A carved narwhal, 21 g in all, bends at four hinges as it swims. This is its middle piece, 20.5 mm between seams. Measure in mm from the centre of the rear seam, x forwards, z up.

- Outside, it must flow from about 17 × 18 at the rear to 21 × 22 at the front.
- Rear hinge: the next piece's tongue, 3 thick with a round end of radius 2.1, turns on a 1.5 pin at x = 4, z = 0, from −7° to 16°. Under it lies a leaf spring, 1.5 wide, whose underside is 3.2 below the pin and whose tip is 4.3 ahead of it. The tip needs a ledge that lifts it 0.35.
- Front: hold a tongue 3 thick, from z = 2.4 to 6.6, reaching 8 back from the seam. Its last 3.5 goes down to z = 1.6, onto the 0.3 thick heel of another leaf. The piece ahead is set 10° nose up and swings on this tongue from −1.5° to 15°.
- Near side: a threaded insert, 2.8 × 4 under a 4 × 0.8 flange, at x = 6.5, z = 2, carries a push wire, 5 N at worst.
- No pin may show on the near side.
- 300 a year, indoors.

Two mortises and a side hole have to share 20.5 mm of wood. The rear mortise is 3.2 mm wide and ends 8.9 mm from the seam, which is 8.15 mm from the wood's face, so the tongue swings freely. Its floor steps up 0.7 mm at x = 7 to form the ledge for the spring's tip. The front mortise is 3.1 mm wide for a glued tongue and ends 8 mm back from the front seam (at the mortise, the bevelled face lies 0.3 to 1 mm behind that seam), and its inner end grips the leaf's heel. That leaves 3.6 mm of solid walnut between them.

The pin hole is 1.4 mm for a press fit. It is drilled from the far side and stops about 3.5 mm short of the near face, so nothing shows there.

The insert sits on a flat within a 5 mm circle, 9 mm from the centre plane. Its 2.7 mm hole is 4.6 mm deep and stops 2.8 mm short of the rear mortise. The flat doesn't fill its circle: the side curves in above about z = 3, so a third of the flange's rim hangs up to 0.3 mm clear of the wood. The hole holds the insert without it: 5 N, 1.25 mm out from the flat, presses its wall at 5 / (2.8 × 4) + 6 × 5 × 3.25 / (2.8 × 4²) = 2.6 MPa, and walnut bears about 7 MPa across the grain.

Both ends are bevelled to let the body bend. Walnut is carved on end on the router, which reaches the mortises, then laid on its side for the insert's seat.

The part in CadQuery (millimetres):

```python
"""Belly."""

from math import copysign, cos, pi, radians, sin, tan
import cadquery as cq

FIT = 0.1
FULLNESS = 2.3
ROWS = [(-2, 8.3, 8.6, -8.7), (6, 9.3, 9.5, -10), (14, 10.1, 10.4, -10.8), (23, 10.6, 11.4, -10.8)]
LENGTH = 20.5
SEAM = {"belly": (0, 1.5, 6, 0), "chest": (10, 0.4, 12, 0)}
HINGE_Z = {"belly": 0, "chest": 4.5}
MORTISE_TOP = 3.3  # over the pin
TONGUE_T = 3
TONGUE_R = 2.1
TONGUE_ROOT = 8
HINGE_X = 4
TONGUE_PLAY = 0.2
LEAF_T = 0.3
LEAF_HEEL = 3.5
LEAF_Z = -2.9
LEAF_ROOM = 0.4
LEAF_PRESS = 0.35  # how far the ledge lifts its leaf's tip; the pin's play takes 0.1 of it
MORTISE_DEPTH, MORTISE_R, LEDGE_X, LEDGE_H = 8.9, 0.8, 7, 0.7
HINGE_HOLE = 1.4
HINGE_PIN_Y = -5.5  # y of its blind end
PIVOT_AT = (6.5, 9, 2)  # x, seat from the centre plane, z
INSERT_HOLE = (2.7, 4.6)
PIVOT_SEAT = 5


def section(x, half, top, bottom):
    """A full oval across the animal."""
    power = lambda v: copysign(abs(v) ** (2 / FULLNESS), v)
    turns = [2 * pi * k / 16 - pi / 2 for k in range(16)]
    points = [
        cq.Vector(
            x,
            half * power(round(cos(t), 9)),
            (top + bottom) / 2 + (top - bottom) / 2 * power(round(sin(t), 9)),
        )
        for t in turns
    ]
    edge = cq.Edge.makeSpline(points, periodic=True, parameters=list(range(17)))
    return cq.Wire.assembleEdges([edge])


def seam_face(name, side, reach=20):
    """Top, ridge and bottom (x, z) of a face at the seam behind that piece, from the seam; side 1 is the piece ahead, -1 the one behind."""
    kink, gap, top, bottom = SEAM[name]
    corners = [
        (side * (gap / 2 + reach * tan(radians(wedge / 2))), HINGE_Z[name] + up * reach)
        for wedge, up in ((top, 1), (0, 0), (bottom, -1))
    ]
    a = radians(-side * kink / 2)
    return [(x * cos(a) - z * sin(a), x * sin(a) + z * cos(a)) for x, z in corners]


def ends():
    """The room between the piece's two faces."""
    rear = seam_face("belly", 1)
    front = [(LENGTH + x, z) for x, z in seam_face("chest", -1)]
    return cq.Workplane("XZ").polyline(rear + front[::-1]).close().extrude(20, both=True)


def mortise(width, low, high, end, mouth):
    return (
        cq.Workplane("YZ", origin=(end, 0, (low + high) / 2))
        .rect(width, high - low)
        .extrude(mouth - end)
        .edges("|X")
        .fillet(MORTISE_R)
    )


# The outside of the piece, between its bevelled faces
piece = cq.Workplane(obj=cq.Solid.makeLoft([section(*row) for row in ROWS])).intersect(ends())

# The two levels of the mortise in the rear face: the deeper one's floor is the leaf's ledge
pin = HINGE_Z["belly"]
ledge, top = pin + LEAF_Z - LEAF_T + LEAF_PRESS, pin + MORTISE_TOP
for low, end in ((ledge - LEDGE_H, LEDGE_X), (ledge, MORTISE_DEPTH)):
    piece = piece.cut(mortise(TONGUE_T + TONGUE_PLAY, low, top, end, -2))

# The two levels of the mortise in the front face: the deeper one grips the leaf's heel
pin, end = HINGE_Z["chest"], LENGTH - TONGUE_ROOT
low, top = pin + LEAF_Z - LEAF_T - FIT / 2, pin + TONGUE_R + FIT / 2
for room, heel in ((LEAF_ROOM, LEAF_HEEL), (0, 0)):
    piece = piece.cut(mortise(TONGUE_T + FIT, low - room, top, end + heel, LENGTH + 2))

# The cross pin's hole
piece = piece.cut(
    cq.Workplane("XZ", origin=(HINGE_X, HINGE_PIN_Y, HINGE_Z["belly"]))
    .circle(HINGE_HOLE / 2)
    .extrude(-20)
)

# The pivot's seat and insert hole
x, seat, z = PIVOT_AT
pivot_seat = cq.Workplane("XZ", origin=(x, -seat, z))
piece = piece.cut(pivot_seat.circle(PIVOT_SEAT / 2).extrude(3))
piece = piece.cut(pivot_seat.circle(INSERT_HOLE[0] / 2).extrude(-INSERT_HOLE[1]))

result = piece
```
